A diesel engine drives a hydraulic pump through a splined coupling. This part closes the engine's flywheel housing and carries the pump in line with the crankshaft.

- Datum: the crankshaft's axis on the housing's end face; X across, Z up.
- Housing: 300 mm across; six M10 threads on a 276 mm circle, the first on X. Two 8 mm dowels stand 12 mm proud on that circle, at 30° and 210°.
- Pump: SAE A, pilot 82.55 mm; two M10 screws 106.4 mm apart, one above the other, reaching 12 mm past the pump's flange.
- Exhaust stay: two M8 screws at X = -225 and -165, Z = -65, on the pump's side.
- Load: a 9 kg pump with its weight 110 mm out, shaken at 5 g, and 48 N m.
- Oil and heat of an engine bay.
- 200 a year.

A worn spline is the likely failure here, so alignment comes first. The pump's pilot bore, 82.55 mm, and the two dowel holes are finished after laser cutting. One dowel hole is round, 8.03 mm. The other is drawn out by 1 mm along the line between them, so a small error in their distance can't jam the plate.

The plate is 12.7 mm S235, because the pump's M10 screws need their full 12 mm of thread. Strength is ample: the shaken pump bends it by 9 x 9.81 x 5 x 0.11 = 49 N m.

The disc has a radius of 154 mm and overlaps the housing by 4 mm all round. The exhaust stay's screws lie well outside that circle. An ear, cut in one piece with the disc and tapering outward, brings two M8 threads to them, so there's no bracket to add.

CAD program (FreeCAD, mm):

```python
"""Pump plate. The origin is the brief's datum, but the brief's Z is Y here; the plate lies on the housing at z = 0, and Z points to the pump."""

import FreeCAD as App
import Part
from FreeCAD import Vector
from math import cos, radians, sin

T13 = 12.7
DOWEL_PLAY, DOWEL_SLOT = 0.03, 1  # of two dowel holes, the second is drawn out toward and away from the first
CLEAR = {3: 3.2, 5: 5.5, 6: 6.6, 8: 9, 10: 11, 12: 13.5, 16: 17.5}  # clearance holes
SAE_PILOT = 82.55
SAE_BOLTS = 106.4
CRANK_Z = 830
BELL_R = 150
BELL_CIRCLE = 276
SILENCER = (-195, -660, 1095)
STAY_Z = (750, 765, 782)
STAY_W = (84, 44)
STAY_BOLTS = 60
BELL_DOWEL = (8, 24)


def polar(r, angle):
    return r * cos(radians(angle)), r * sin(radians(angle))


def ring(diameter, count, first=0):
    return [polar(diameter / 2, first + k * 360 / count) for k in range(count)]


def bores(places, d, depth):
    """Cylinders for holes, from z = 0 up."""
    return [Part.makeCylinder(d / 2, depth, Vector(x, y, 0)) for x, y in places]


def dowel_slot(places, d, depth):
    """The second of two dowel holes, drawn out along the line between them, from z = 0 up."""
    first, second = (Vector(x, y, 0) for x, y in places)
    along = (second - first).normalize()
    across = Vector(-along.y, along.x, 0) * (d / 2)
    a, b = second - along * (DOWEL_SLOT / 2), second + along * (DOWEL_SLOT / 2)
    wire = Part.Wire([
        Part.makeLine(a - across, b - across),
        Part.Arc(b - across, b + along * (d / 2), b + across).toShape(),
        Part.makeLine(b + across, a + across),
        Part.Arc(a + across, a - along * (d / 2), a - across).toShape(),
    ])
    return Part.Face(wire).extrude(Vector(0, 0, depth))


BELL_DOWELS = ring(BELL_CIRCLE, 2, 30)
STAY_HOLES = [(SILENCER[0] + s * STAY_BOLTS / 2, STAY_Z[1]) for s in (1, -1)]


def pump_blank():
    tip, low, high = SILENCER[0] - STAY_W[0] / 2, STAY_Z[0] - CRANK_Z, STAY_Z[2] - CRANK_Z
    corners = [(tip, low - 2), (-90, low - 30), (-90, high + 40), (tip, high + 4)]
    outline = Part.makePolygon([Vector(x, y, 0) for x, y in corners + corners[:1]])
    ear = Part.Face(outline).extrude(Vector(0, 0, T13))  # ear for the tail pipe's stay
    ear = ear.makeFillet(8, [e for e in ear.Edges
                             if abs(e.CenterOfMass.x - tip) < 0.01 and e.BoundBox.ZLength > T13 / 2])
    return Part.makeCylinder(BELL_R + 4, T13).fuse(ear).removeSplitter()


holes = [Part.makeCylinder(SAE_PILOT / 2, T13)]
holes += bores([(x, z - CRANK_Z) for x, z in STAY_HOLES], 8, T13)
holes += bores(ring(BELL_CIRCLE, 6), CLEAR[10], T13)
holes += bores(ring(SAE_BOLTS, 2, 90), 10, T13)
holes += bores(BELL_DOWELS[:1], BELL_DOWEL[0] + DOWEL_PLAY, T13)
holes.append(dowel_slot(BELL_DOWELS, BELL_DOWEL[0] + DOWEL_PLAY, T13))

result = pump_blank().cut(holes).removeSplitter()
Part.show(result)
```
